A stainless lead screw, Tr8 × 1.5 left-hand, drives one jaw of a gripper through this nut. The nut travels 10 mm and never leaves the thread.

A steel fork on the jaw's slider reaches round it: 4 mm thick along the screw, two prongs 10.9 mm apart, 16 mm across the outside. The fork's middle plane is the datum. It must push and pull the nut and keep it from turning, yet let the nut shift a few tenths sideways, since screw and slider are never quite in line. End play in the fork costs accuracy.

When the jaws shut, a rubber ring of 9 × 13 mm comes to rest against the nut's inner end, 4 mm from the datum. For assembly the nut, already on the screw, must pass a 15 mm bore.

Thrust is 40 N, 60 N at peak and 190 N in a stall. The thread is greased. 1,000 a year.

Steel on one side and grease between call for bronze, so the nut is turned from phosphor bronze, 14 mm in diameter to pass the 15 mm bore, and 8 mm long to meet the rubber ring.

Two slots across its middle take the fork's prongs. They are 4.04 mm wide for the 4 mm fork, so the nominal end play is only 0.04 mm. Their floors are flats 10.5 mm apart between prongs at 10.9 mm: the nut can shift 0.2 mm either way, but can't turn round. That keeps side loads off the screw.

The slots leave a 2 mm collar at each end for the thrust, and 1.1 mm of bronze over the thread's root. The thread starts in 1 mm countersinks, so about four full turns bear: 4 × π × 7.25 × 0.75 = 68 mm². At 190 N that is 2.8 MPa, low for greased bronze.

The part in FreeCAD (millimetres):

```python
"""Left-hand nut."""

import math
import FreeCAD as App
import Part
from FreeCAD import Vector

EDGE = 0.3  # broken edges and lead-ins
JAW_X = 25
JAW_DOWELS = (-11, 11)
FORK_X = JAW_DOWELS[0]
FORK_T = 4
TR_LEAD = 1.5
TR_ANGLE = 30
TR_TIP = 0.49
TR_NUT_BORE = 6.5
TR_NUT_ROOT = 8.3
NUT_D, NUT_L, NUT_FLATS, NUT_SLOT = 14, 8, 10.5, FORK_T + 0.04  # diameter, length, distance across the slots' floors, slots' width
NUT_MOUTH = 8.5  # the thread starts in a countersink
NUT_X = JAW_X + FORK_X
Z = Vector(0, 0, 1)


def thread(root, mouth, left, z0, z1, phase=0):
    """A trapezoidal groove, from the root's radius to the mouth's, that passes z = phase on +x, and covers z0 to z1."""
    flare = TR_TIP / 2 + abs(mouth - root) * math.tan(math.radians(TR_ANGLE / 2))
    first = math.floor((z0 - phase) / TR_LEAD)
    last = math.ceil((z1 - phase) / TR_LEAD)
    path = Part.Wire(Part.makeLongHelix(TR_LEAD, (last - first) * TR_LEAD, root, 0, left).Edges)
    corners = [(root, -TR_TIP / 2), (mouth, -flare), (mouth, flare), (root, TR_TIP / 2)]
    profile = Part.makePolygon([Vector(x, 0, z) for x, z in corners + corners[:1]])
    groove = path.makePipeShell([profile], True, True)
    return groove.translated(Z * (phase + first * TR_LEAD))


def nut_phase(left):
    """Where the nut's groove lies on +x, so that it meets the screw's thread."""
    return (TR_LEAD / 2 + (NUT_X if left else -NUT_X)) % TR_LEAD


left = True

nut = Part.makeCylinder(NUT_D / 2, NUT_L, Z * (-NUT_L / 2))
nut = nut.makeChamfer(EDGE, [e for e in nut.Edges if isinstance(e.Curve, Part.Circle)])

sink = (NUT_MOUTH - TR_NUT_BORE) / 2
for side in (-1, 1):
    nut = nut.cut(Part.makeCone(TR_NUT_BORE / 2, NUT_MOUTH / 2, sink, Z * (side * (NUT_L / 2 - sink)), Z * side))
nut = nut.cut(Part.makeCylinder(TR_NUT_BORE / 2, NUT_L, Z * (NUT_L / 2), Z * -1))

for side in (-1, 1):
    x = side * (NUT_FLATS + NUT_D) / 2
    nut = nut.cut(Part.makeBox(NUT_D, NUT_D, NUT_SLOT, Vector(x - NUT_D / 2, -NUT_D / 2, -NUT_SLOT / 2)))

nut = nut.cut(thread(TR_NUT_ROOT / 2, TR_NUT_BORE / 2 - 0.2, left, -NUT_L / 2 - TR_TIP, NUT_L / 2 + TR_TIP, nut_phase(left)))

result = nut
Part.show(result)
```
